A 3.7 kg battery pack slides into a vehicle and is held from behind by a 40 mm wide rubber stop on the closed hatch. This part stands on the hatch beside the rubber, two to a pack, and catches the pack in a blow that overcomes the rubber; allow 20 g, or 365 N on each part. Measured from the pack's lower rear edge, the hatch's inner face is 15.8 mm behind at that height and leans back 28.2° from vertical. The pack may move back 1.5 mm before it is caught, and its rear face is flat up to 70 mm. The hatch is steel and can be welded; 400 parts are needed a year.

The part only has to pass a push from the pack to the hatch, so a plate standing on edge does the job. I cut it from 2 mm S235 on the laser, which needs no tool and gives a steel that welds to the hatch.

The rear edge follows the hatch's 28.2° slope for 28 mm, which leaves a good length for weld. The front edge is upright and stops 1.5 mm behind the pack. Between its rounded corners it is 13.5 mm high, so 365 N presses it with 365 / (2 x 13.5) = 14 MPa. The plate reaches 28.5 mm forward at its top, short enough that 2 mm does not buckle under this load. The lower edge rises 8 mm toward the pack. The two front corners have 2 mm radii, so they do not cut into the pack's plastic case.

The part in build123d (millimetres):

```python
"""Stop cheek. x points forward and y up, from the vehicle's origin: the pack's lower rear edge is at x = -322, y = 215.5."""

from build123d import *

SHEET = 1.5
FLOOR_Z = 196.5
CHINE_Z = 307.5
TAIL_X = -373.5
HEEL_X = -314
HATCH_GAP = 10.5
PACK_L = 300
PACK_X = -22
CHEEK_T = 2
CHEEK_GAP = 1.5
SLOPE = Vector(TAIL_X - HEEL_X, 0, CHINE_Z - FLOOR_Z).normalized()
SLOPE_OUT = Vector(-SLOPE.Z, 0, SLOPE.X)


def on_slope(up, out=0, y=0):
    """A point so far up a line that runs parallel to the hatch, and so far out from that line toward the hatch."""
    return Vector(HEEL_X, y, FLOOR_Z) + SLOPE * up + SLOPE_OUT * out


def outline(points, plane=Plane.XZ):
    """A sketch through (u, v) corners; a third number rounds that corner."""
    with BuildSketch(plane) as sketch:
        with BuildLine():
            Polyline(*[p[:2] for p in points], close=True)
        make_face()
        for u, v, radius in (p for p in points if len(p) == 3):
            fillet(sketch.vertices().sort_by_distance((u, v, 0))[0], radius)
    return sketch.sketch


HATCH_OUT = SHEET + HATCH_GAP


def stop_outline(face):
    """From the hatch to a face that stands so far ahead of the packs' rear ends."""
    low, high, x = on_slope(30, HATCH_OUT), on_slope(58, HATCH_OUT), PACK_X - PACK_L + face
    return [(low.X, low.Z), (high.X, high.Z), (x, high.Z), (x, low.Z + 8)]


with BuildPart() as cheek:
    extrude(outline([(*p, 2) if k > 1 else p for k, p in enumerate(stop_outline(-CHEEK_GAP))], Plane.XY), CHEEK_T / 2, both=True)

result = cheek.part
```
